Leads run lengthwise through a robot, above gearboxes that rock with the wheels. This part carries them along one side. Datum: the outer face of an upright steel rib, at the height of its two M5 threads, which are 250 mm apart.

- Up to eight leads, 3 to 8 mm thick and about 40 mm wide side by side, in lanes 8 to 62 mm out from the rib. They lie 18 mm above the threads.
- Leads join from the robot's middle, over the rib. None may slip off outward, where a wheel turns 105 mm from the rib.
- The leads must be tied down along the way.
- From 8 mm outboard of the rib, the gearbox rises to 8 mm below the threads.
- Above, a lifting platform comes down to 59 mm over the threads.
- Indoors. 600 a year.

Leads come in from one side only, so the tray is a Z and not a channel. A flange hangs down against the rib, the floor runs outward from its top, and a lip stands up at the far edge. Nothing on the inner side blocks a lead that crosses the rib.

The flange reaches 28 mm below the floor's top and carries two 5.5 mm holes at the rib's threads. It is 2 mm thick and hugs the rib, so the rocking gearbox passes outside it. The floor's underside stays 24 mm above the gearbox's highest point.

The floor gives 64 mm from the rib to the lip, enough for every lane. The lip is 18 mm high, more than twice the thickest lead, and ends 66 mm from the rib, well short of the wheel.

The tray is 290 mm long, which takes both screws with 20 mm beyond each. Six slots, 3 x 8 mm, in three pairs take cable ties. It is laser-cut S235, bent twice from one sheet and zinc plated.

CAD program (CadQuery, mm):

```python
"""Cable tray. x runs outward from the rib's outer face; z = 0 is the top of the floor, 18 above the rib's threads."""

import cadquery as cq


def pair(x, y):
    return [(-x, y), (x, y)]


def near(*point):
    return cq.selectors.NearestToPointSelector(point)


CLEAR = {3: 3.4, 4: 4.5, 5: 5.5, 6: 6.6, 8: 9, 10: 11}
FINGER_Y = 125
TRAY_T = 2
TRAY_W = 66
TRAY_L = 290
TRAY_Z = 190
TRAY_SCREW_Z = 172

# the bent sheet: inner bend radius TRAY_T, outer 2 * TRAY_T
part = (
    cq.Workplane("XZ")
    .polyline([
        (TRAY_T, -28), (TRAY_T, -TRAY_T), (TRAY_W, -TRAY_T), (TRAY_W, 18),
        (TRAY_W - TRAY_T, 18), (TRAY_W - TRAY_T, 0), (0, 0), (0, -28),
    ])
    .close()
    .extrude(TRAY_L / 2, both=True)
    .edges(near(TRAY_T, 0, -TRAY_T) + near(TRAY_W - TRAY_T, 0, 0))
    .fillet(TRAY_T)
    .edges(near(0, 0, 0) + near(TRAY_W, 0, -TRAY_T))
    .fillet(2 * TRAY_T)
)

screw_holes = (
    cq.Workplane("YZ")
    .pushPoints(pair(FINGER_Y, TRAY_SCREW_Z - TRAY_Z))
    .circle(CLEAR[5] / 2)
    .extrude(TRAY_T)
)

# for cable ties
tie_slots = (
    cq.Workplane("XY", origin=(TRAY_W / 2, 0, -TRAY_T))
    .rarray(TRAY_W - 2 * 12, 90, 2, 3)
    .rect(3, 8)
    .extrude(TRAY_T)
    .edges("|Z")
    .fillet(1)
)

result = part.cut(screw_holes).cut(tie_slots)
```
